Please design the inner half of a tablet case's turning strap mount, which holds it in and makes it click. Datum: turning axis, z outward, zero on the tablet's back; the tablet can rise to z 0.4 and must not be touched.

The case has a polycarbonate ledge from z 3.15 to 5.15, bore 94, with twelve notches 0.5 deep and 45° flanks. Below the ledge there is room to radius 52. The outer disc's four bosses, 5 mm across, end at z 3.0 at (±31, ±28), and 2 mm countersunk screws, heads 3.8, rise into them. Its gate mark at (14, 0) ends 0.5 lower. Two 3 x 45 strap pins lie along y at x -26, z 4.0 and x 36.65, z 5.7, and must stay in the disc's cradles. The strap, 38 wide, loops under both, down to z 1.7.

Outward pull 150 N; click torque 0.15 to 0.4 N m. 30,000 a year.

Acetal slides well on polycarbonate and springs back many times, so one injection moulding serves as bearing, flange and spring.

The flange is 101 across and 1.6 thick, from z 1.4 to 3.0. It laps 3.5 mm under the ledge with 0.15 of play, and stays at least 0.85 mm off the risen tablet unless the disc is pressed hard. The hub, 93.4 across, centres the mount and is open where the strap passes.

Four lengths of hub, 2.2 thick, are cut free as arms. Each has a bump about 20 mm from its root, with 0.3 mm of preload in its notch. At 3.2 N/mm, with friction of 0.2: 0.95 x 1.5 x 4 x 0.047 = 0.27 N m, peaking near 0.34. Between notches the arms bear about 17 MPa. Cones on the bumps bend them in at assembly.

Windows clear the strap under both pins. A groove and two posts keep the pins in place, and forks key the hub to the bosses.

CAD program (CadQuery, mm):

```python
"""Retainer."""

from math import atan2, cos, degrees, radians, sin
import cadquery as cq

DRAFT = 1
PLAY = 0.3
GAP = 0.1
ROOT_R = 0.5
DISC_Z = 8.5
LEDGE_R, LEDGE_Z, LEDGE_TOP = 47, 3.15, 5.15
NOTCH_DEPTH = 0.5
RUN, END_PLAY = 0.3, 0.15  # radial play, and axial play on each side of the ledge
DISC_T = 2.2
DISC_UNDER = DISC_Z - DISC_T
STAY_T = 1.3
STAY_XS = (8, 20)
PIP_X = sum(STAY_XS) / 2
PIP_HOLE_D = 4
RETAINER_R, RETAINER_Z, RETAINER_TOP = 50.5, 1.4, LEDGE_Z - END_PLAY
HUB_R, HUB_T, HUB_GAP = LEDGE_R - RUN, 2.2, 50  # the hub is open where the strap passes
ARM_ROOT_X, ARM_END_X, BAY_X, BAY_Y = 3, 25, 27, 35.5  # detent arms and the bays that free them
BUMP_ANGLE, BUMP_R, BUMP_TOP, BUMP_LEAD, PRELOAD = 60, 1.5, 6, 1, 0.3
SCREW_X = 31
SCREW_Y = 28
SCREW_D = 2
HEAD_D = 3.8
BOSS_D = 5
PIN_D = 3
PIN_L = 45
PIN_WINDOW = 8
PIN_WINDOW_R = 1.5
STRAP_W = 38
LAYER = 0.8
TAPE_T = 0.4
STRAP_T = 2 * (LAYER + TAPE_T)
PASSAGE_W = STRAP_W + 2 * PLAY
FOLD_END_X = 42.8
HOOK_T = 1.5
EYE_PIN_X, FOLD_PIN_Z = -26, 5.7  # one pin holds the strap's eye, and the strap folds back round the other
SPAN_Z = DISC_Z + GAP + STRAP_T / 2
TONGUE_Z, FOLD_Z = SPAN_Z + 2 * LAYER + HOOK_T, FOLD_PIN_Z - (PIN_D + STRAP_T) / 2
FOLD_R = (TONGUE_Z - FOLD_Z) / 2
FOLD_X = FOLD_END_X - STRAP_T / 2 - FOLD_R
PINS = ((EYE_PIN_X, DISC_UNDER - LAYER - PIN_D / 2), (FOLD_X, FOLD_PIN_Z))
SIDES = (1, -1)
SCREWS = [(sx * SCREW_X, sy * SCREW_Y) for sx in SIDES for sy in SIDES]
ARMS = [(sx, sy) for sx in SIDES for sy in SIDES]

# Screwed to the disc from inside; its hub runs in the shell's ledge
base = cq.Workplane("XY", origin=(0, 0, RETAINER_Z))
plate_t = RETAINER_TOP - RETAINER_Z
windows = (
    base.pushPoints([(x, 0) for x, _ in PINS])
    .rect(PIN_WINDOW, PASSAGE_W)
    .extrude(plate_t)
    .edges("|Z")
    .fillet(PIN_WINDOW_R)
)
bays = (
    base.pushPoints([(sx * (ARM_ROOT_X + BAY_X) / 2, sy * RETAINER_R) for sx, sy in ARMS])
    .rect(BAY_X - ARM_ROOT_X, 2 * (RETAINER_R - BAY_Y))
    .extrude(plate_t)
    .edges("|Z")
    .fillet(HUB_T)
)
plate = (
    base.circle(RETAINER_R)
    .extrude(plate_t)
    .cut(windows)
    .pushPoints([(PIP_X, 0)])  # takes the vestige of the disc's gate
    .circle(PIP_HOLE_D / 2)
    .cutThruAll()
    .cut(bays)
    # the spoke between two bays ends in their arms, and takes none of the strap's pull
    .pushPoints([(0, s * RETAINER_R) for s in SIDES])
    .rect(BAY_X, 2 * (RETAINER_R - HUB_R) + HUB_T)
    .cutThruAll()
    .edges("|Z")
    .filter(lambda e: abs(e.Center().y) > BAY_Y + HUB_T + GAP and abs(e.Center().x) > ARM_END_X)
    .fillet(HUB_T / 2)
)

hub = (
    base.circle(HUB_R)
    .circle(HUB_R - HUB_T)
    .extrude(LEDGE_TOP - RETAINER_Z)
    .pushPoints([(0, 0)])
    .rect(2 * RETAINER_R, HUB_GAP)
    .cutThruAll()
    # parts the four detent arms from the rest of the hub
    .pushPoints([(s * (ARM_END_X + BAY_X) / 2, 0) for s in SIDES])
    .rect(BAY_X - ARM_END_X, 2 * RETAINER_R)
    .cutThruAll()
    .edges("|Z")
    .fillet(ROOT_R)
)

# forks that key the hub to the disc's bosses
fork = (
    base.pushPoints([(BOSS_D * 3 / 8, s * (BOSS_D + PLAY + STAY_T) / 2) for s in SIDES])
    .rect(BOSS_D * 3 / 4, STAY_T)
    .extrude(LEDGE_TOP - RETAINER_Z)
)
for x, y in SCREWS:
    hub = hub.union(fork.rotate((0, 0, 0), (0, 0, 1), degrees(atan2(y, x))).translate((x, y, 0)))

retainer = (
    plate.union(hub)
    .edges("|Z")
    .filter(lambda e: abs(e.Center().x) < ARM_ROOT_X + GAP and abs(e.Center().y) > BAY_Y + HUB_T + GAP)
    .fillet(ROOT_R)
)

# A bump on each arm, drawn into its notch by the preload; its cone bends the arm in as the retainer enters
bump_at = LEDGE_R + NOTCH_DEPTH + PRELOAD - BUMP_R
at_x, at_y = bump_at * cos(radians(BUMP_ANGLE)), bump_at * sin(radians(BUMP_ANGLE))
bumps = (
    base.pushPoints([(sx * at_x, sy * at_y) for sx, sy in ARMS])
    .circle(BUMP_R)
    .extrude(BUMP_TOP - RETAINER_Z)
    .faces(">Z")
    .edges()
    .chamfer(BUMP_LEAD)
)
retainer = retainer.union(bumps)

# A groove for the eye's pin, and posts that keep the fold's pin in its seats
groove = (
    cq.Workplane("XZ", origin=(EYE_PIN_X, 0, PINS[0][1]))
    .circle(PIN_D / 2 + GAP)
    .extrude(PIN_L / 2 + PLAY, both=True)
)
posts = (
    cq.Workplane("XY", origin=(0, 0, RETAINER_TOP))
    .pushPoints([(FOLD_X, s * (PIN_L + PASSAGE_W) / 4) for s in SIDES])
    .rect(HUB_T, HUB_T)
    .extrude(FOLD_PIN_Z - PIN_D / 2 - GAP - RETAINER_TOP, taper=DRAFT)
)
retainer = (
    retainer.cut(groove)
    .union(posts)
    .faces("<Z")
    .workplane(origin=(0, 0, RETAINER_Z))
    .pushPoints(SCREWS)
    .cskHole(SCREW_D + 2 * GAP, HEAD_D + 2 * GAP, 90)
)

result = retainer
```
